A motor at the foot of each leg is fed by one round rubber lead, 4 mm thick. Guide and protect that lead along the leg's underside, where crop leaves and clods brush past.

The leg is a straight steel tube sloping at 40°. Its underside is 20 mm wide with 2.5 mm corner radii. Measured down the leg from the top end of its axis, the underside is free from 19 to 481 mm, and the lead needs a little room to bend at both ends. It has a plug on one end and is soldered at the other, so it can't be threaded through anything. A club member should be able to change it in the field. The lead itself pulls with no more than its own weight. Four legs a robot, twenty a year.

The lead can't be threaded, so the duct needs an opening along its whole length. Slit PVC trunking has one, and only has to be sawn to length.

The section is 14 x 8 mm outside with 1 mm walls. At 14 mm it sits on the flat of the leg's underside, which is 15 mm wide between the corner radii. The inside is 12 x 6 mm, roomy for a 4 mm lead.

The slit is 3 mm wide and faces away from the leg. The lead is pressed in past the lips and, being thicker than the slit, doesn't fall out again. Water leaves the same way.

At 420 mm long, set 48 mm down the leg, the duct leaves 29 mm at the top and 13 mm at the foot for the lead to bend. Foam tape holds it, so the leg needs no holes.

The part in build123d (millimetres):

```python
"""Cable duct. X runs down the leg and starts at the duct's upper end, 48 mm down the leg; Z points to the leg's underside."""

from build123d import *

X = Vector(1, 0, 0)
SIDES = (-1, 1)  # right, left
DUCT_W = 14
DUCT_H = 8
DUCT_T = 1
DUCT_EDGE = 1
DUCT_L = 420
DUCT_SLIT = 3  # the lead is pressed in from below
SLOT_L = 12
SLOT_W = 7


def pierced(plane, outline, holes=(), slots=(), corner=0):
    """A flat outline with round holes (u, v, d) and slots (u, v, turn), of which the duct has none."""
    with BuildSketch(plane) as flat:
        Polygon(*outline, align=None)
        if corner:
            fillet(flat.vertices(), corner)
        for d in {hole[2] for hole in holes}:
            with Locations(*[hole[:2] for hole in holes if hole[2] == d]):
                Circle(d / 2, mode=Mode.SUBTRACT)
        if slots:
            with Locations(*[Location((u, v), turn) for u, v, turn in slots]):
                SlotOverall(SLOT_L, SLOT_W, mode=Mode.SUBTRACT)
    return flat.sketch


DUCT_SECTION = [(s * u, v) for s in SIDES for u, v in (
    (DUCT_W / 2 - DUCT_EDGE, DUCT_H / 2), (DUCT_W / 2, DUCT_H / 2 - DUCT_EDGE), (DUCT_W / 2, DUCT_EDGE - DUCT_H / 2), (DUCT_W / 2 - DUCT_EDGE, -DUCT_H / 2),
    (DUCT_SLIT / 2, -DUCT_H / 2), (DUCT_SLIT / 2, DUCT_T - DUCT_H / 2), (DUCT_W / 2 - DUCT_T, DUCT_T - DUCT_H / 2), (DUCT_W / 2 - DUCT_T, DUCT_H / 2 - DUCT_T))[::s]]

with BuildPart() as duct:
    extrude(pierced(Plane.YZ, DUCT_SECTION), DUCT_L, dir=X)

result = duct.part
```
